A relief valve's steel poppet needs a soft seal that closes under almost no force, holds vacuum, and lets gas out from the centre at 0.05 to 0.2 bar. Taking the flat seat as zero with the poppet fully down, the seal is bonded under a 14 mm disc at 2.0 mm, round a 6.5 mm nose that reaches the seat, in a chamber 15 mm wide. The spring pushes 0.5 N there and 1.6 N more per mm of lift; under vacuum the atmosphere outside the seal must bring the nose down onto metal, at 15 to 40 °C with bakes to 120 °C, in 60 valves a year.

Half a newton or so can't squeeze a solid ring, but it can bend a lip. I mould the seal in FKM of 60 Shore A, which stands the bake, directly on the primed poppet.

A pad 0.8 mm thick, from the nose out to 11 mm, carries the bond. From it a lip about 0.8 mm thick flares outward to a tip 11.2 to 11.7 mm across, so the outside atmosphere presses it onto the seat. Its widest point, 12.6 mm, stays clear of the chamber wall.

The free lip stands 0.5 mm beyond the nose. Vacuum adds 10 N (98.5 mm² x 0.1 MPa). I estimate 5.4 N to bend the lip flush, or 9.4 N if it clings to the seat; this is to be tested. The nose then lands and limits the bend to 20% of the seal's 2.5 mm height. When the lip just lifts, the spring pushes 1.3 N, which over a circle of 11.5 mm means about 0.12 bar.

The model, in build123d:

```python
"""Poppet seal."""

from build123d import *

STOP_D, STOP_L = 6.5, 2  # the nose that lands on the seat
PAD_D, PAD_T = 11, 0.8  # the seal, FKM of 60 Shore A, is bonded to the nose and the disc
LIP_ROOT, LIP_TIP, LIP_D = (7, 9.7), (11.2, 11.7), 12.6  # inner and outer diameters of its lip
LIP_PROUD = 0.5  # drawn free; vacuum (10 N) bends the lip down by 20% of the seal's height, until the nose lands


def turned(*outline):
    with BuildPart() as body:
        with BuildSketch(Plane.XZ):
            Polygon(*outline, align=None)
        revolve(axis=Axis.Z)
    return body.part


face = STOP_L - PAD_T

result = turned((STOP_D / 2, STOP_L), (STOP_D / 2, face), (LIP_ROOT[0] / 2, face), *[(d / 2, -LIP_PROUD) for d in LIP_TIP],
              (LIP_D / 2, 0), (LIP_ROOT[1] / 2, face), (PAD_D / 2, face), (PAD_D / 2, STOP_L))
```
